A small reception robot has two fixed arms, each lying in a shallow pocket at the side of its body. This part is the outer face of an arm, which guests see and touch.

- A flat ABS back plate closes it from behind. The seam is parallel to the pocket's floor, 2 mm above it, and leans 7° from upright.
- A locating step on the plate, 1.6 mm high, runs along the shell's inner face, at least 2.45 mm inside the arm's outline. Outside the step, under the middle of the shell's edge, the plate has a ridge 0.5 mm high all round, which melts in the weld.
- Inside of the pocket, measured up from its lower end: half width 43 mm at a height of 35, and 22 mm at 182; top at 202. The arm should follow it with a narrow gap.
- It may stand up to 50 mm above the pocket's floor.
- No screw or joint may show on the face.
- White gloss, indoors, pushed by hands but otherwise unloaded.
- 6,000 a year.

The brief asks for a smooth, closed face at 6,000 a year, so the shell is injection moulded in ABS, the same plastic as the back plate. The two can then be welded by ultrasound, and no screw shows.

The shape is a hollow flipper 197 mm long and about 82 mm wide low down, where the pocket is widest. That leaves about 2 mm to the pocket at each side there, and about 1 mm further up. It domes up to 44 mm over the seam, which keeps it within the 50 mm above the floor.

The wall is 2.2 mm at the crown and thickens gradually to about 3.5 mm round the lower end, which sets the cooling time. It stands outside the plate's step with at least 0.25 mm of play, and its plain edge is the land for the weld. The parting lies at that edge. The flanks close in from there outward, so the shell leaves a simple two-part mould, which opens level, straight out from the robot's side. The two tips are flat for 5 mm from the seam outside and for 2.8 mm inside, and level faces there would have no draft in that direction. Each tip therefore leans 1° on both faces, which takes 0.1 mm off the outside and 0.05 mm off the inside. The outline at the seam stays that of the back plate. A small flat at the widest place of one flank takes the gate, where it faces the pocket's wall.

CAD program (FreeCAD, mm):

```python
"""Arm shell, in its place on the robot: x points out of the robot's side, and z is the height above the table.

The inside of the pocket starts at z = 140.2, which is 1.7 above POCKET_BOTTOM, the end of the opening in the body.
"""

import math
import FreeCAD as App
import Part
from FreeCAD import Vector

THIN = 2.0  # of the back plate; the seam lies this far above the pocket's floor
DRAFT = 1.0  # of the flat tips
GATE_FLAT = 0.4  # leaves room for the scar of a gate
POCKET_BOTTOM = 138.5
POCKET_X = 116.3
POCKET_SLOPE = 7
ARM_ROWS = [(143.5, 5, 5), (145, 12, 10), (148, 22, 16), (153, 32, 21), (161, 39, 25.5), (174, 41, 30), (190, 39.5, 35.3), (210, 37, 40), (230, 34, 42.8), (250, 31, 44.3), (270, 28, 44), (290, 25, 42.3),
            (308, 22.5, 39), (322, 20, 35), (332, 17, 30), (338, 12, 23), (340, 8, 14), (340.8, 4, 5)]  # z, half width, height over the back
ARM_WALL = 2.2


def tan(degrees):
    return math.tan(math.radians(degrees))


def spline(points, start, end):
    """A cubic spline that meets the points at parameters 0, 1, 2..., with start and end as its end derivatives."""
    last = len(points) - 1
    inner = list(points)
    for _ in range(40):  # each round brings the poles about four times closer
        inner[0] = (points[0] * 3 + start - inner[1]) * 0.5
        for i in range(1, last):
            inner[i] = (points[i] * 6 - inner[i - 1] - inner[i + 1]) * 0.25
        inner[last] = (points[last] * 3 - end - inner[last - 1]) * 0.5
    poles = [points[0], points[0] + start * (1 / 3)] + inner[1:last] + [points[last] - end * (1 / 3), points[last]]
    curve = Part.BSplineCurve()
    curve.buildFromPolesMultsKnots(poles, [4] + [1] * (last - 1) + [4], [float(k) for k in range(last + 1)], False, 3)
    return curve.toShape()


def pocket_floor(z):
    return POCKET_X - (z - POCKET_BOTTOM) * tan(POCKET_SLOPE)


def beyond_floor(lift):
    """All that lies outside the pocket's floor, raised by lift."""
    corners = [(pocket_floor(100) + lift, 100), (220, 100), (220, 380), (pocket_floor(380) + lift, 380)]
    points = [Vector(x, -100, z) for x, z in corners]
    return Part.Face(Part.makePolygon(points + points[:1])).extrude(Vector(0, 200, 0))


def arm_body(inset=0):
    """The flipper as one solid, or with inset its room; both reach a little behind its back."""
    low, high = ARM_ROWS[0][0], ARM_ROWS[-1][0]
    sections = []
    for z, half, tall in ARM_ROWS:
        lean = {low: -DRAFT, high: DRAFT}.get(z, 0)  # only the flat tips need it
        z = low + inset + (z - low) * (1 - 2 * inset / (high - low))
        half, tall, x = max(half - inset, half / 2), max(tall - inset, tall / 2), pocket_floor(z) + THIN
        back = 2.5 + inset
        turns = [math.pi * k / 12 for k in range(13)]
        points = [Vector(x - back + (tall + back) * math.sin(t), half * math.cos(t), z) for t in turns]
        ways = [Vector(tall + back, -0.03 * half, 0) * (math.pi / 12), Vector(-tall - back, -0.03 * half, 0) * (math.pi / 12)]
        section = Part.Wire([spline(points, *ways), Part.makeLine(points[-1], points[0])])
        hinge = x + tall if inset else x  # the outside keeps its outline at the seam, and the room widens toward it, clear of the plate's step
        section.rotate(Vector(hinge, 0, z), Vector(0, 1, 0), lean)
        sections.append(section)
    return Part.makeLoft(sections, True, False, False, 8)


shell = arm_body().common(beyond_floor(THIN))
shell = shell.cut(arm_body(ARM_WALL))
gate_y = shell.optimalBoundingBox(False, False).YMax - GATE_FLAT / 2
shell = shell.cut(Part.makeBox(200, 20, 300, Vector(50, gate_y, 100)))

result = shell
Part.show(result)
```
